People brush past the fryer's front with trays and cloths, and the main toggle switch mustn't be knocked. Please design a guard for it.

The datum is the switch's axis on the panel's face. The switch has an M12 bush that stands 7 mm out of the panel and is held by a sealing nut, 16 mm across flats and 6 mm high. The lever moves up and down by 12° each way, and its tip is about 22 mm from the panel. A finger must reach it from above and from below. A signal lamp, 15 mm across, sits 32 mm to the left. The panel is wiped with detergent every night, with bare hands. 1,200 a year will do.

The lever moves up and down, so a tray or cloth that sweeps up or down across it can switch it, and one from the side can bend it. Two upright walls, left and right, carry anything wide past the lever if they stand higher than its tip, and leave the way open for a finger.

I fold them from one strip of 1.5 mm 304 stainless: a U 27 mm wide, 34 mm tall and 24 mm deep. The walls so end 2 mm past the lever's tip; at 16 mm deep they would leave it some 6 mm proud, where a passing tray or cloth catches it. A gooseneck punch still folds 24 mm. Between the walls there are 24 mm, which clears the sealing nut's 18.5 mm corners and both bend radii. On the left, 11 mm remain to the lamp.

The switch's own nut clamps the guard through a 12.2 mm hole, so no more screws are needed. The sheet uses up 1.5 mm of the bush and leaves 5.5 mm of thread for the nut. After laser and press brake it is tumbled, so that the edges don't cut a hand with a cloth.

The part in FreeCAD (millimetres):

```python
"""Switch guard."""

import FreeCAD as App
import Part
from FreeCAD import Vector

T = 1.5
DEPTH = 24  # 2 mm past the lever's tip


def rounded_block(width, z, radius):
    """Block from z up to DEPTH, its two bottom edges along Y rounded."""
    block = Part.makeBox(width, 34, DEPTH - z, Vector(-width / 2, -17, z))
    edges = [
        e for e in block.Edges
        if e.BoundBox.YLength > 1 and e.BoundBox.ZMax < z + 0.1
    ]
    return block.makeFillet(radius, edges)


# the space between the flanges, with bends of inner radius T
inside = rounded_block(27 - 2 * T, T, T)

hole = Part.makeCylinder(6.1, T + 2, Vector(0, 0, -1))

result = rounded_block(27, 0, 2 * T).cut(inside).cut(hole)
Part.show(result)
```
